An open gear case, 12 x 10 mm in section, needs a plate between its two bays. Positions are from the case's axis, seen from the output side, with x along the 12 mm and y along the 10 mm.

- Two posts with 2.32 mm stems at (3.8, 2.8) and (-3.8, -2.8); the plate is clamped between 3 mm shoulders.
- The output shaft's 1.47 mm end turns at (0, 0).
- A gear cluster on that shaft end has a 90 degree cone, 1.7 to 2.3 mm across, facing the plate. It must stay centred before the shaft is put through.
- A 0.612 mm gear pin is fixed at (-2.985, 2.013).
- The end of a 0.712 mm pin is steadied at (-0.15, -2.77).
- A turning pinion, 2.34 mm across, passes through at (2.985, -2.013).
- Side load up to 18 N at the shaft and 10 N at the fixed pin, for seconds, while the shaft is jammed.
- 200,000 a year.

All the features but one countersink lie in one flat outline, so I stamp it from 0.7 mm brass C260, then cut the countersink and ream the holes that matter. Brass also runs well against the steel shaft end.

The shaft's hole is 1.5 mm. A 90 degree countersink opens it to 2.1 mm and forms a nest for the cluster's cone, so that the shaft finds the cluster's bore at assembly. The nest is 0.3 mm deep and leaves a 0.4 mm bearing land: 18 / (1.47 x 0.4) = 31 MPa, for seconds and with the shaft standing still.

The fixed pin is pressed into a 0.6 mm hole. The other pin only slides into 0.75 mm, and the stems into 2.35 mm, so the plate drops on without force.

For the passing pinion one corner is cut away, from (1.5, -0.4) outward, with a 1.4 mm inner radius. The pinion clears the edge by 0.3 mm, and the plate can be lowered past it.

CAD program (build123d, mm):

```python
"""Middle plate."""

from math import acos, cos, degrees, radians, sin
from build123d import *

body_w, body_h = 12, 10
plate_t, plate_corner = 0.7, 0.8
post_at = [(3.8, 2.8), (-3.8, -2.8)]
stem_hole = 2.35
nest_d = 2.1  # a countersink in the middle plate centres the gear cluster until the output shaft passes through it
cutaway_at, cutaway_r = (1.5, -0.4), 1.4  # the middle plate's open corner
module = 0.15
pinion_z = [12, 11, 13, 18, 10]
wheel_z = [25, 32, 35, 30, 38]
centres = [module * (p + w) / 2 for p, w in zip(pinion_z, wheel_z)]
pin_angle = -34
first_angle = pin_angle - degrees(acos((centres[0] ** 2 + centres[2] ** 2 - centres[1] ** 2) / (2 * centres[0] * centres[2])))


def polar(r, angle):
    return r * cos(radians(angle)), r * sin(radians(angle))


first_at = polar(centres[0], first_angle)
fourth_at = polar(centres[3], pin_angle + 180)
thin_pin_hole = 0.6
pin_bore = 0.75
tail_hole = 1.5  # for the output shaft's inner end


def plate_outline():
    with BuildSketch() as outline:
        RectangleRounded(body_w, body_h, plate_corner)
    return outline.sketch


with BuildPart() as part:
    with BuildSketch() as outline:
        add(plate_outline())
        with Locations(cutaway_at):
            Rectangle(body_w, body_h, align=(Align.MIN, Align.MAX), mode=Mode.SUBTRACT)
        fillet(outline.vertices().sort_by_distance((*cutaway_at, 0))[0], cutaway_r)
        for corner in ((body_w / 2, cutaway_at[1], 0), (cutaway_at[0], -body_h / 2, 0)):
            fillet(outline.vertices().sort_by_distance(corner)[0], plate_corner)
    extrude(amount=plate_t)
    with Locations(Plane.XY.offset(plate_t)):
        CounterSinkHole(tail_hole / 2, nest_d / 2, counter_sink_angle=90)
    with Locations(first_at):
        Hole(pin_bore / 2)
    with Locations(fourth_at):
        Hole(thin_pin_hole / 2)
    with Locations(*post_at):
        Hole(stem_hole / 2)

result = part.part
```
